What it does: carries both pivots of a robot's top hatch, and a cable junction box, out of sight under the hood.

- Datum: the pivot axis at the machine's centre line.
- It is riveted under a sloping hood panel, whose underside passes 25 mm above the axis and rises to the rear at 22.9°. The panel has holes for 4.8 mm rivets on the centre line and 102 mm to either side, 3 mm behind the axis.
- Pivots: M10 bolts. Each hatch arm runs on a 2 mm friction washer against a flat face 118 mm from the centre line, outside it.
- Each pivot is clamped with 1,500 N and resists turning with 6 N m.
- Junction box: 164 × 30 mm, 160 g, M4 screws 150 mm apart, seven cables leaving downward and one to the rear. It goes between the arms, below the axis.
- Damp air.
- 250 a year.

One folded piece keeps both pivots on one line, which two separate brackets would leave to the riveting. It is 3.04 mm stainless 304, laser-cut and bent.

The web lies flat under the sloping panel, with three 4.9 mm rivet holes. From its ends two ears hang down, with outer faces 236 mm apart and 10.3 mm holes for the M10 bolts. Each ear is about 40 mm wide, so the 6 N m of friction bends it in its own plane with 6,000/810 mm³ = 7 MPa. The clamping force only squeezes it.

From the web's front edge an apron drops to 60 mm below the axis. Two holes for M4 clinch nuts, 150 mm apart, take the junction box, and the cables have a free way down and to the rear. The apron is 200 mm wide, narrower than the ears' spacing, and the ears begin 9 mm behind it, so the folds don't meet.

The model, in CadQuery:

```python
"""Hinge bracket.

The origin is the machine's, not the pivot axis: that runs along x at y = -170, z = 748. The rear is +y, and up is +z.
"""

import math
import cadquery as cq

SKIN = 1.9
SHEET = 3.04
RIVET_HOLE = 4.9
CLINCH = {4: (5.4, 7.9, 2), 5: (6.4, 8.7, 2), 6: (8.7, 11, 4)}  # shank, body, height
RIM_HIGH = 592
NOSE = (0, -603, RIM_HIGH)
CROWN = (218, -137, 789)
PIVOT_Y = -170
PIVOT_Z = 748
EAR_X = 118
HINGE_Y = (-200, -145)
APRON_X = 100
APRON_LOW = 688
HINGE_RIVETS = [(x, -167) for x in (-102, 0, 102)]
SPLITTER_Z = 712
SPLITTER_SCREW_SPAN = 150
SIDES = (1, -1)  # left, right

RELIEF = 3
BEND = 2 * SHEET  # outer radius

# The web lies under the skin of the nose, which rises to the rear.
slope = math.atan2(CROWN[2] - NOSE[2], CROWN[1] - NOSE[1])
sin, cos = math.sin(slope), math.cos(slope)
fold_z = NOSE[2] + (HINGE_Y[0] - NOSE[1]) * math.tan(slope) - SKIN / cos  # where web and apron would meet
fold_angle = 90 - math.degrees(slope)
setback = BEND * math.tan(math.radians(fold_angle / 2))


def up_slope(y, depth=0):
    """Distance up the web from the fold to a given y, at a depth below the web's outer face."""
    return (y - HINGE_Y[0] - depth * sin) / cos


# Web, with its front corners relieved where the bends meet
web_x = EAR_X - BEND
rear = up_slope(HINGE_Y[1])
web = (
    cq.Workplane(cq.Plane(origin=(0, HINGE_Y[0], fold_z), xDir=(1, 0, 0), normal=(0, -sin, cos)))
    .polyline([
        (-web_x + RELIEF, setback),
        (web_x - RELIEF, setback),
        (web_x, setback + RELIEF),
        (web_x, rear),
        (-web_x, rear),
        (-web_x, setback + RELIEF),
    ])
    .close()
    .extrude(-SHEET)
    .pushPoints([(x, up_slope(y, -SKIN)) for x, y in HINGE_RIVETS])
    .hole(RIVET_HOLE)
)

# Apron and its bend
apron_top = fold_z - setback
apron = (
    cq.Workplane("XZ", origin=(0, HINGE_Y[0], 0))
    .moveTo(0, (APRON_LOW + apron_top) / 2)
    .rect(2 * APRON_X, apron_top - APRON_LOW)
    .extrude(-SHEET)
    .pushPoints([(side * SPLITTER_SCREW_SPAN / 2, SPLITTER_Z) for side in SIDES])
    .hole(CLINCH[4][0])
)
apron_bend = (
    cq.Workplane("XY", origin=(0, HINGE_Y[0], apron_top))
    .moveTo(0, SHEET / 2)
    .rect(2 * APRON_X, SHEET)
    .revolve(fold_angle, (0, BEND), (-1, BEND))
)

# Left ear and its bend
ear_front, ear_rear = HINGE_Y[0] + 9, HINGE_Y[1] - 5
ear_low = PIVOT_Z - 18
ear_tops = [
    (y, fold_z + (y - HINGE_Y[0]) * math.tan(slope) - BEND / cos)
    for y in (ear_rear, ear_front)
]
ear = (
    cq.Workplane("YZ", origin=(EAR_X, 0, 0))
    .polyline([(ear_front, ear_low), (ear_rear, ear_low), *ear_tops])
    .close()
    .extrude(-SHEET)
    .pushPoints([(PIVOT_Y, PIVOT_Z)])
    .hole(10.3)
)
bend_start, bend_end = up_slope(ear_front, BEND), up_slope(ear_rear, BEND)
ear_bend = (
    cq.Workplane(cq.Plane(origin=(web_x, HINGE_Y[0], fold_z), xDir=(0, cos, sin), normal=(1, 0, 0)))
    .moveTo((bend_start + bend_end) / 2, -SHEET / 2)
    .rect(bend_end - bend_start, SHEET)
    .revolve(90, (0, -BEND), (1, -BEND))
)
left = ear.union(ear_bend)

bracket = (
    web.union(apron_bend)
    .union(apron)
    .union(left)
    .union(left.mirror("YZ"))
)

result = bracket
```
